The hollow spindle that carries a robot's forearm in the elbow. Stations count from its rear end, where the ring gear seats.

- Ring gear at 0, held by eight M5 screws on a 90 mm circle that reach 11 mm in. A sleeve, 80 mm across, enters 5 mm.
- Lock nut M100 × 1, from 0.3 to 6.
- Two angular-contact bearings, bore 100, from 6 to 32; the nut clamps their inner rings with about 10 kN.
- Lip seal for a 105 mm shaft, from 42 to 49.
- Forearm: 102 H7 bore from 52 to 55, seat face at 55. Its eight M5 screws come from the rear on the same 90 mm circle, midway between the others.
- A fixed liner, 75 mm outside, runs through the middle.

Loads: 76 N m of torque at peak and 110 N m of tilt from weight. Speed up to 400 °/s, in grease. 3,000 a year.

The bearings and the liner leave a ring between 100 and 75 mm, so strength isn't the question: 110 N m of tilt bends a 100/76 tube to about 2 MPa. What matters is fitting two rings of screws into a 12 mm wall and keeping every seat true.

I turn it from C45, with a 76 mm bore that clears the liner by 0.5 mm, opened to 80 mm at the rear for the sleeve. The step from 100 to 105 mm is both the bearings' shoulder and the start of the seal's land. That land is induction-hardened, and ground together with the seats. It has no taper for the seal's lip, only a 0.5 mm chamfer at either end, which can cut it. A taper that takes 5 mm off the diameter at 30° is 4.3 mm long: at the rear it would take away the bearings' shoulder, and at the front the land ends only 2 mm beyond the seal. So I have the seal pressed in from the front, after the lock nut and before the forearm, over a tapered fitting sleeve that sits on the spigot and covers the land's edge. The sleeve is then drawn off forwards.

The forearm's screws pass through eight 5.5 mm holes over the full 55 mm. They clamp gear, spindle and forearm into one stack, so their preload never reaches the bearings; only the lock nut sets that. The thread runs 1.5 mm in under the first bearing, so the nut can always close on the ring. A 4 mm spigot centres the forearm.

The model, in CadQuery:

```python
"""J4 spindle, along z. Its rear end, the brief's station 0, lies at z = 150, and the forearm's seat at z = 205."""

import math
import cadquery as cq

WIDE_PLAY = 0.12
PITCH = 0.8  # M5
TAP_DRILL = 4.2
CLEARANCE = 5.5

J4_BEARING_BORE = 100
J4_FRONT_SEAL_BORE = 105
J4_SPIGOT = 102
J4_RING_SEAT = 150  # the ring lies on the spindle's end, so that no screw's preload passes through the bearings
ROOT_SEAT = 205
SCREW_CIRCLE = 90
EDGE = 0.5

# Radii of the turned steps
bearing = J4_BEARING_BORE / 2
seal = J4_FRONT_SEAL_BORE / 2
spigot = (J4_SPIGOT - WIDE_PLAY) / 2  # the seal goes on from the front, over a fitting sleeve on the spigot
rear_bore = 80 / 2
bore = 76 / 2

outside = [
    (bearing - EDGE, J4_RING_SEAT),
    (bearing, J4_RING_SEAT + EDGE),
    (bearing, 182),
    (seal - EDGE, 182),
    (seal, 182 + EDGE),
    (seal, 201 - EDGE),
    (seal - EDGE, 201),
    (spigot, 201),
    (spigot, ROOT_SEAT - EDGE),
    (spigot - EDGE, ROOT_SEAT),
]
inside = [
    (rear_bore + EDGE, J4_RING_SEAT),
    (rear_bore, J4_RING_SEAT + EDGE),
    (rear_bore, 156),
    (bore + EDGE, 156),
    (bore, 156 + EDGE),
    (bore, ROOT_SEAT - EDGE),
    (bore + EDGE, ROOT_SEAT),
]
spindle = (
    cq.Workplane("XZ")
    .polyline(outside + inside[::-1])
    .close()
    .revolve(360, (0, 0), (0, 1))
)

# The tapped holes for the ring's screws, M5 x 20 with a grip of 9
thread = math.ceil(20 - 9 + 1.5 * PITCH)
depth = thread + 2 * PITCH
tip = TAP_DRILL / 2 / math.tan(math.radians(140 / 2))  # 140: the angle of the drill's point
tapped = (
    cq.Workplane("XZ")
    .polyline([
        (0, -1),
        (5 / 2, -1),
        (5 / 2, thread),
        (TAP_DRILL / 2, thread),
        (TAP_DRILL / 2, depth),
        (0, depth + tip),
    ])
    .close()
    .revolve(360, (0, 0), (0, 1))
    .val()
)
rear = cq.Workplane("XY", origin=(0, 0, J4_RING_SEAT))
ring_screws = rear.polarArray(SCREW_CIRCLE / 2, 0, 360, 8).eachpoint(lambda loc: tapped.moved(loc))

# The root's screws pass from behind, through sleeve, ring and spindle
root_screws = (
    cq.Workplane("XY", origin=(0, 0, J4_RING_SEAT - 1))
    .polarArray(SCREW_CIRCLE / 2, 22.5, 360, 8)
    .circle(CLEARANCE / 2)
    .extrude(ROOT_SEAT - J4_RING_SEAT + 2)
)

result = spindle.cut(ring_screws).cut(root_screws)
```
